Each fingertip of a robot gripper is a plastic moulding with a window through it. The window's edge is to get a soft rim.

- The window runs through 11 mm of plastic. On its narrow side its corners are at (0, 0), (15.5, 0), (14.5, 26) and (5.5, 45) mm, rounded with 2, 2, 30 and 1.6 mm.
- Its walls open by 0.75° a side toward the other face.
- Most of the window must stay open, and nothing may stand out of either face, because neighbouring fingers close up to each other.
- The rim carries no gripping force. It meets oil, coolant and knocks, and must not work loose.
- Five fingers a robot make 5,000 pieces a year.

A soft rim that meets oil and coolant points to nitrile rubber. The shape is a small closed band, and 5,000 a year pay for a simple compression mould, in which each piece is pressed from a weighed charge.

The outside copies the window exactly, with the same corners and the same 0.75° taper. It goes in from the wide side and seats all round without having to be stretched. The taper also lets the band leave its mould.

The wall is 1.3 mm everywhere. Inside and outside taper together, so it stays even from face to face and cures evenly, and it takes only 2.6 mm off the window's width. The band is 11 mm deep, flush with both faces of the tip.

There is no lip or groove to hold it. It is glued over its whole outer face, which is ample for a part that carries no load.

CAD program (build123d, mm):

```python
"""Finger liner. The window's corner (0, 0) lies at x = 28.5, y = 117 here, and its narrow side at z = -5.5."""

import math
from build123d import *

TIP_WIDTH, TIP_DRAFT, LINER_WALL = 11, 0.75, 1.3
TIP_WINDOW = [(28.5, 117, 2), (44, 117, 2), (43, 143, 30), (34, 162, 1.6)]
TIP_PARTING = Plane.XY.offset(-TIP_WIDTH / 2)


def outline(corners):
    """A closed sketch. A third number rounds a corner; a list of two points is an arc, a longer one a spline."""
    last, edges = corners[0][:2], []
    for corner in [*corners[1:], last]:
        if isinstance(corner, list):
            edges.append(Edge.make_three_point_arc(last, *corner) if len(corner) == 2 else Edge.make_spline([last, *corner]))
        elif math.dist(last, corner[:2]) > 1e-6:
            edges.append(Edge.make_line(last, corner[:2]))
        last = corner[-1] if isinstance(corner, list) else corner[:2]
    with BuildSketch() as sketch:
        add(Face(Wire(edges)))
        for x, y, radius in (c for c in corners if isinstance(c, tuple) and len(c) == 3):
            fillet(sketch.vertices().sort_by_distance((x, y, 0))[0], radius)
    return sketch.sketch


window = TIP_PARTING * outline(TIP_WINDOW)
opening = offset(window, -LINER_WALL)
with BuildPart() as liner:
    extrude(window, TIP_WIDTH, taper=-TIP_DRAFT)
    extrude(opening, TIP_WIDTH, taper=-TIP_DRAFT, mode=Mode.SUBTRACT)

result = liner.part
```
